This is the fixed half of a detent in a drone's folding-arm hinge, and also the arm's lower bearing. Heights are from the arm's underside, on the hinge axis. The frame's lug lies from -4.5 to -0.3 mm, with a 6.8 mm hole and a keyway 2.5 mm wide, out to radius 4.85, open from below up to -2.1. The keyway points 145° from the open arm, measured the way the arm folds. The arm has a seat 6.8 mm across and 1.2 deep. A follower 5.6 mm in diameter turns with the arm through 110 or 111°, pressed down with 28 to 51 N. It has two opposite lobes in line with the arm, 1.3 mm high: 12.5° of crest, then on each side 17.5° falling 0.3 mm and 25° falling 1 mm. An M2 screw from above, its 2.5 mm shoulder ending at -2.1 and its thread starting 0.4 lower, must hold this part up. A hard landing adds about 175 N sideways. The hinge is greased and unsealed. Yearly need: 80,000.

Lobes, bearing and nut fit into one cup, 6.7 mm across and 5.5 mm high. Its outside fills the lug and stands 1.1 mm into the arm's seat as a journal. The 5.7 mm bore takes the follower and keeps grease round the lobes.

The two lobes match the follower's, so crest rides on crest half way through the fold and the arm is driven toward either end. An ear 2.4 mm wide, reaching to radius 4.8, sits in the keyway and sets their angle: they stand square to it, so at 55° from the open arm.

The 2.3 mm base is tapped M2, with a relief at the top, 2.1 mm across and 0.45 deep, for the screw's unthreaded 0.4 mm; the shoulder seats on the base round it. That leaves 1.85 mm of thread, enough for 51 N.

The lobes slide under load, so the steel is stainless 420, hardened. At 80,000 a year metal injection moulding forms lobes, cup and ear together; only the threaded hole is drilled and tapped afterwards. The cup's wall is just 0.5 mm.

The model, in CadQuery:

```python
"""Fixed cam."""

import math
import cadquery as cq

CAM_D = 5.6
JOURNAL_D, JOURNAL_H, EAR_R, EAR_W = 6.7, 1.2, 4.8, 2.4  # the fixed cam is the arm's lower bearing; its ear keys it in the lug
LUG_UNDER = -4.5
CAM_FOOT = LUG_UNDER + 0.1
CAM_BASE = 2.3
CAM_CREST, CAM_SLOPE, CAM_RAMP = 12.5, (17.5, 0.3), (25, 1)  # a lobe: degrees of crest, then degrees and drop of its gentle and its steep flank
LOBE_H = CAM_SLOPE[1] + CAM_RAMP[1]


def polar(r, degrees):
    return r * math.cos(math.radians(degrees)), r * math.sin(math.radians(degrees))


def steps(a, b, count):
    return [a + (b - a) * k / count for k in range(count + 1)]


def cam_lobes(foot, outer):
    """Two lobes that stand on z = foot."""

    def radial(angle, high):
        corners = [(1, foot - 0.3), (3.4, foot - 0.3), (3.4, foot + high), (1, foot + high)]
        return cq.Wire.makePolygon([cq.Vector(*polar(r, angle), z) for r, z in corners], close=True)

    flank = [(CAM_CREST / 2 + CAM_SLOPE[0] * t, LOBE_H - CAM_SLOPE[1] * t) for t in (0, 0.5)]
    flank += [(CAM_CREST / 2 + CAM_SLOPE[0] + CAM_RAMP[0] * t, CAM_RAMP[1] * (1 - t)) for t in steps(0, 1, 5)]
    stations = [(-angle, high) for angle, high in reversed(flank)] + flank
    ring = cq.Workplane("XY").workplane(offset=-5).circle(outer / 2).circle(3.2 / 2).extrude(10)
    lobe = cq.Workplane(obj=cq.Solid.makeLoft([radial(*station) for station in stations], True)).intersect(ring)
    return [lobe, lobe.rotate((0, 0, 0), (0, 0, 1), 180)]


CAM_TAP, THREAD_RELIEF = 2, 0.45


def make_fixed_cam():
    """A greased cup with its lobes inside and a thread for the screw. Its x is the ear's way; its z = 0 is the cup's foot, at -4.4 from the arm's underside."""
    top, r, bore = JOURNAL_H - 0.1 - CAM_FOOT, JOURNAL_D / 2, CAM_D / 2 + 0.05
    cam = (
        cq.Workplane("XZ")
        .polyline([(0, 0), (r, 0), (r, top - 0.3), (r - 0.1, top), (bore, top), (bore, CAM_BASE), (0, CAM_BASE)])
        .close()
        .revolve(360, (0, 0, 0), (0, 1, 0))
    )
    ear = (
        cq.Workplane("XY")
        .box(EAR_R, EAR_W, CAM_BASE, centered=(False, True, False))
        .edges("|Z and >X")
        .fillet(0.5)
    )
    cam = cam.union(ear)
    for lobe in cam_lobes(CAM_BASE, 2 * bore + 0.4):
        cam = cam.union(lobe.rotate((0, 0, 0), (0, 0, 1), 90))
    tap = cq.Workplane("XY").circle(CAM_TAP / 2).extrude(CAM_BASE)
    relief = cq.Workplane("XY").workplane(offset=CAM_BASE - THREAD_RELIEF).circle((CAM_TAP + 0.1) / 2).extrude(THREAD_RELIEF)
    return cam.cut(tap).cut(relief)


result = make_fixed_cam()
```
